This is the round push key that starts and stops recording on a hand-held phone gimbal. It sits loose between a panel and a switch.

With z 0 on the panel's outer face and z outward, the panel is 1.6 mm thick and has a hole of Ø8.6. The switch button under the hole's centre is 2.4 mm across. Its top is at z -3.0 at rest, it needs 1.6 N and it travels 0.25 mm. Under the panel, neighbouring parts leave a circle of Ø10.4 round the key.

The thumb must find the key without looking. Nothing may hold the switch down when the key is released, and the key may turn in its hole. Dry outdoor use; 100,000 a year.

A plain stepped disc does the job: an Ø8.2 cap with 0.2 mm of play round it, on a flange of Ø10 that cannot pass the Ø8.6 hole. The flange is 1.1 mm thick. It rests on the switch button at z -3.0 and stays 0.3 mm below the panel, so the panel never preloads the switch.

The cap stands 1 mm proud, four times the switch's travel, so it is still above the panel when pressed. A rounded edge and a shallow dimple in the middle tell the thumb where it is.

ABS suits a small visible key, and a two-plate mould makes it without slides. The gate needs a place where its stub cannot rub as the key turns. I cut a flat on the flange, 0.5 mm inside its full radius, and gate there.

CAD program (CadQuery, mm):

```python
"""Shutter key."""

import math
import cadquery as cq

DRAFT = 1
GATE_ROOM = 0.5
KEY_PLAY = 0.3
PANEL_T = 1.6
SHUTTER_D = 8.2
KEY_PROUD = 1
KEY_FLANGE = 0.9
KEY_FLANGE_T = 1.1
KEY_FLANGE_Z = -PANEL_T - KEY_PLAY


def key_body(cap_d, flange_d):
    flange = cq.Workplane("XY", origin=(0, 0, KEY_FLANGE_Z - KEY_FLANGE_T)).circle(flange_d / 2).extrude(KEY_FLANGE_T)
    cap = cq.Workplane("XY", origin=(0, 0, KEY_FLANGE_Z)).circle(cap_d / 2).extrude(KEY_PROUD - KEY_FLANGE_Z, taper=DRAFT)
    return flange.union(cap)


key = key_body(SHUTTER_D, SHUTTER_D + 2 * KEY_FLANGE)
key = key.faces(">Z").edges().fillet(0.5)

dimple = cq.Solid.makeCone(
    1.4,
    1.4 - 0.4 * math.tan(math.radians(30)),
    0.4,
    pnt=cq.Vector(0, 0, KEY_PROUD),
    dir=cq.Vector(0, 0, -1),
)
key = key.cut(cq.Workplane(obj=dimple))

# a flat for the gate
flat_x = GATE_ROOM - KEY_FLANGE - SHUTTER_D / 2
flat = (
    cq.Workplane("XY")
    .box(flat_x + SHUTTER_D, 2 * SHUTTER_D, KEY_FLANGE_T, centered=False)
    .translate((-SHUTTER_D, -SHUTTER_D, KEY_FLANGE_Z - KEY_FLANGE_T))
)
key = key.cut(flat)

result = key
```
